Water has to cross between two copper plates that are clamped on a 5 mm thick diode. From the face of the first plate, the second begins at 5 mm. Each has a round recess 13.5 mm wide and 1 mm deep, with a 6 mm water hole in its floor, and the two recesses face each other. The joint must hold 6 bar of warm water, and 10 bar on test, without taking noticeable force from the diode's 22 kN clamp. Epoxy is later cast around everything, so the seal can never be replaced. Each gun has two such crossings, which makes 300 seals a year.

The floors of the recesses lie 5 + 1 + 1 = 7 mm apart. A rubber ring 9 mm thick bridges them and is squeezed by 2 mm, two ninths of its height, when the diode is clamped. EPDM suits warm water over a long life.

The ring is 13 mm outside with a 6 mm bore, so the hole runs on from plate to plate. A gap of 0.25 mm all round in the recess leaves some room for the rubber to spread. I cut it from sheet and use the sheet's smooth moulded faces as the sealing faces.

With a modulus near 5 MPa the squeeze takes about 125 N, nothing beside 22 kN. It presses the faces with about 1.2 MPa, twice the water's 0.6 and 0.2 more than the 1.0 of the test. A ring 8 mm thick, squeezed by 1 mm, would press with only about 0.7 MPa, 0.3 less than the test, and couldn't be relied on to hold 10 bar. The 10 bar test has to come before the resin is cast, while a ring can still be changed. The hardened resin then supports the ring from outside.

The model, in CadQuery:

```python
"""Water seal. Leads the water past a diode, squeezed by 2 mm in the diodes' clamp"""

import cadquery as cq

SEAL_D = 13
SEAL_T = 9
CHANNEL_W = 6

result = cq.Workplane("XY").circle(SEAL_D / 2).circle(CHANNEL_W / 2).extrude(SEAL_T)
```
